- Job: lead room air into or out of the heated chamber of a laboratory incubator, across the space behind it. That space opens to the electrics, so no chamber air may escape into it.
- Datum: the inner face of the chamber's rear wall.
- Rear wall: 1.52 mm steel with a 19.05 mm hole. People wipe its inner face, so nothing should stand out there.
- Outer back panel: outer face at 78.5 mm, with a 22 mm hole in line. The panel must slide off to the rear while the tube stays.
- The air is up to 60 °C and damp, and water may condense in the tube. It should drip outside the panel.
- No load beyond its own weight.
- Two per machine, at different heights; 800 a year.

Damp air would rust plain steel inside a narrow bore, where powder coating reaches badly, so the tube is stainless 304. It is a straight length sawn from 19.05 x 1.5 mm stock, with no further machining.

A weld round the chamber wall's hole makes the joint airtight without a seal that could age. Tube and wall are practically equally thick, 1.5 and 1.52 mm, which makes the weld easier. A hole of 19.05 mm, like the tube, has no clearance, though: stock tube can run 0.1 mm over, so some tubes would not go in. The wall's designer is therefore asked to open the hole to 19.3 mm, which lets in a tube of 19.15 mm too; the weld closes the 0.13 mm left all round.

The tube is 84 mm long. It starts flush with the chamber's inner face, where a cloth passes over it, and ends 5.5 mm outside the back panel, so drops fall clear of the gap round it. That gap is 1.5 mm all round and lets the panel slide off. The bore is 16 mm, about 200 mm² of open area.

The model, in build123d:

```python
"""Breather tube, drawn upright: z = 0 is the inner face of the chamber's rear wall, and z runs to the rear."""

from build123d import *

HALF_D = 370
CHAMBER_D = 580
WALL_Y = CHAMBER_D / 2
BREATHER = (19.05, 1.5)


def outline(*points):
    with BuildSketch() as shape:
        with BuildLine():
            Polyline(*points, close=True)
        make_face()
    return shape.sketch


def turned(*profile):
    with BuildPart() as part:
        with BuildSketch(Plane.XZ):
            add(outline(*profile))
        revolve()
    return part.part


def lathed(steps, bore=0):
    """Corners of a stepped section, from (diameter, from, to) steps."""
    return [(bore / 2, steps[0][1]), *[(d / 2, z) for d, a, b in steps for z in (a, b)], (bore / 2, steps[-1][2])]


bore = BREATHER[0] - 2 * BREATHER[1]
outside = BREATHER[0]
high = HALF_D + 4 - WALL_Y

result = turned(*lathed([(outside, 0, high)], bore))
```
